This disc is the outer of two that a tractor's rear wheel rolls on. Its partner, 14 mm further in, is a gear with 40 teeth of module 2.75, profile shift −0.1 and 57.5 mm tip radius. It rolls on its tooth tips, and both discs must touch the table together.

Eight M3 screws on a 54.5 mm circle pass through from the inner side into a ring on the outer face. On the inner face lie two spacers, 11 mm wide, centred on the same circle. Each is a quarter arc with round ends that lies over three screws, so two opposite screws have no spacer behind this disc. A hub disc 36 mm across, with a screw in its centre, must stay in view and within reach from outside.

A squeezing hand presses the rim inward with 50 N. The wheel turns at 22 rpm, indoors. Quantity: 400 a year.

To roll level with the inner gear, this disc takes the same toothed outline: 40 teeth, 57.5 mm tip radius. With the teeth in line, both discs meet a mat's edge at the same moment. A laser cuts such an outline as easily as a plain circle, so it is 7 mm plywood.

A 43.5 mm opening shows the whole 36 mm hub disc and lets a screwdriver in. It also matches the inner edge of the spacers, and leaves 3.9 mm of wood inside each screw hole. The eight holes are 3.2 mm, drilled, so the screws pass freely and draw on the ring beyond.

For the squeeze, I take the rim beside a screw with no spacer behind it. There the disc bends over the line across the two spacers' ends, 24.8 mm from the centre. The strip between those ends is 38.5 mm wide, or 35.3 mm without the screw hole. It sees 50 × 32.7 = 1,635 N mm, or about 6 MPa, which is low for plywood.

CAD program (CadQuery, mm):

```python
"""Outer disc."""

from math import acos, cos, degrees, pi, radians, sin, tan
import cadquery as cq

SHEET = 7  # set to each batch's measured thickness, 6.4 to 7.4
M3_CLEAR = 3.2
MODULE, PRESSURE_ANGLE, DEDENDUM, TOOTH_THINNING = 2.75, 20, 1.25, 0.1
REAR_TEETH = 40
REAR_SHIFT = -0.1
ROOT_ROUND = 1.2  # height of the round root of a tooth gap
WHEEL_SCREWS, WHEEL_PCD, WHEEL_OPENING = 8, 54.5, 43.5


def polar(r, angle):
    return r * cos(radians(angle)), r * sin(radians(angle))


def gear(teeth, shift):
    """Involute teeth with round roots; one tooth points along +x."""
    pitch_r, alpha = MODULE * teeth / 2, radians(PRESSURE_ANGLE)
    base_r, tip_r, root_r = pitch_r * cos(alpha), pitch_r + MODULE * (1 + shift), pitch_r - MODULE * (DEDENDUM - shift)
    thickness = MODULE * (pi / 2 + 2 * shift * tan(alpha)) - TOOTH_THINNING
    foot_r = root_r + ROOT_ROUND
    flank_r, step = max(base_r, foot_r), 360 / teeth
    middle_r = (flank_r + tip_r) / 2

    def flank(r, centre, side):
        roll = acos(min(base_r / r, 1))
        return polar(r, centre + side * degrees(thickness / (2 * pitch_r) + tan(alpha) - alpha - tan(roll) + roll))

    outline = cq.Workplane("XY").moveTo(*flank(foot_r, 0, -1))
    for k in range(teeth):
        centre = k * step
        if foot_r < flank_r:
            outline = outline.lineTo(*flank(flank_r, centre, -1))
        outline = (
            outline.threePointArc(flank(middle_r, centre, -1), flank(tip_r, centre, -1))
            .threePointArc(polar(tip_r, centre), flank(tip_r, centre, 1))
            .threePointArc(flank(middle_r, centre, 1), flank(flank_r, centre, 1))
        )
        if foot_r < flank_r:
            outline = outline.lineTo(*flank(foot_r, centre, 1))
        outline = outline.threePointArc(polar(root_r, centre + step / 2), flank(foot_r, centre + step, -1))
    return outline.close()


result = (
    gear(REAR_TEETH, REAR_SHIFT)
    .extrude(SHEET)
    .faces(">Z")
    .workplane(origin=(0, 0, 0))
    .hole(WHEEL_OPENING)
    .polarArray(WHEEL_PCD / 2, 0, 360, WHEEL_SCREWS)
    .hole(M3_CLEAR)
)
```
